- Two of these hold the guide blocks of a saw's vertical slide off its saddle, so that a ball screw fits between saddle and slide.
- Datum: the saddle's vertical centre line and its milled front face.
- This piece is centred 120 to one side. Its two guide blocks are centred 135 above and below its middle. Each is 60 wide and 97 long, with four M8 threads, 10 deep, on a 40 x 40 pattern. They sit 60 ahead of the saddle's face.
- Saddle: M12 threads 40 above and below the middle.
- Room: a stiffener and its weld end 88.5 from the centre line, and an oil line starts at 159. The slide's rail passes 19 in front of the piece.
- Load per block: 3.5 kN toward or away from the saddle, the two blocks opposed, and 1.5 kN sideways.
- Oil mist and some damp. 240 a year.

The two faces must be flat and parallel, because they set how the rails run. Everything else is plain, so I saw the piece from S235 flat bar and face both sides on the mill to a height of 60.

It is 60 wide, as wide as the blocks, and reaches from 90 to 150 off the centre line, inside the room given. At 380 long it supports both blocks over their full length, since these end 183.5 from the middle.

The blocks' screws come from behind. Their heads sink 9 mm into the back, and an M8 x 60 then enters the block by 9 of its 10 mm. The two M12 bolts go in from the front, in the gap between the blocks. Their heads stand 12 proud and clear the rail by 7.

Opposed loads of 3.5 kN, 270 apart, try to tip the piece with 945 N m. Over its end, the farther bolt sees about 3.0 kN, far below the preload of an M12. Blackening is enough in oil mist.

The sideways loads can be opposed too, and then they twist the piece on the saddle with 405 N m. An M12 of class 8.8 has about 40 kN of preload, which at a friction of 0.12, for oily blackened steel, holds 4.8 kN. With the bolts 80 apart, to suit the threads given, friction would have to hold 5.1 kN at each, and the piece could slip and turn the guide blocks askew. So I put the bolts 65 above and below the middle, where each has to hold 3.1 kN and its head clears the nearer guide block by 12.5. I ask the saddle's designer to move the M12 threads for both pieces out from 40 to 65 to match.

The model, in CadQuery:

```python
"""Riser. Holds two guide blocks off the saddle, to make room for the ball screw.
Origin in the middle of its back, which lies on the saddle's face; y points up, and z away from the saddle"""

import cadquery as cq

CLEAR = {3: 3.4, 4: 4.5, 5: 5.5, 6: 6.6, 8: 9, 10: 11, 12: 13.5}
SINK = {5: (10, 6), 6: (11, 7), 8: (15, 9), 10: (18, 11)}


def about(half, centre=0):
    return (centre - half, centre + half)


RAIL = {30: dict(width=28, height=26, pitch=80, screw=8, head=(14, 12), block=(60, 97, 45), holes=(40, 40), thread=8, depth=10),
        20: dict(width=20, height=17.5, pitch=60, screw=5, head=(9.5, 8.5), block=(44, 77, 30), holes=(32, 36), thread=5, depth=6)}  # HGR rails, HGH blocks
RISER = 60
RISER_L = 380
RISER_BOLTS = about(65)  # far enough apart for friction to hold the twist of opposed sideways loads
Z_BLOCKS = about(135)


def block_holes(size, x=0, y=0):
    across, along = RAIL[size]["holes"]
    return [(px, py) for px in about(across / 2, x) for py in about(along / 2, y)]


riser = (
    cq.Workplane("XY")
    .box(RISER, RISER_L, RISER, centered=(True, True, False))
    .faces("<Z")
    .workplane(origin=(0, 0, 0))
    .pushPoints([p for y in Z_BLOCKS for p in block_holes(30, 0, y)])
    .cboreHole(CLEAR[8], *SINK[8])
    .faces(">Z")
    .workplane(origin=(0, 0, 0))
    .pushPoints([(0, y) for y in RISER_BOLTS])
    .hole(CLEAR[12])
)

result = riser
```
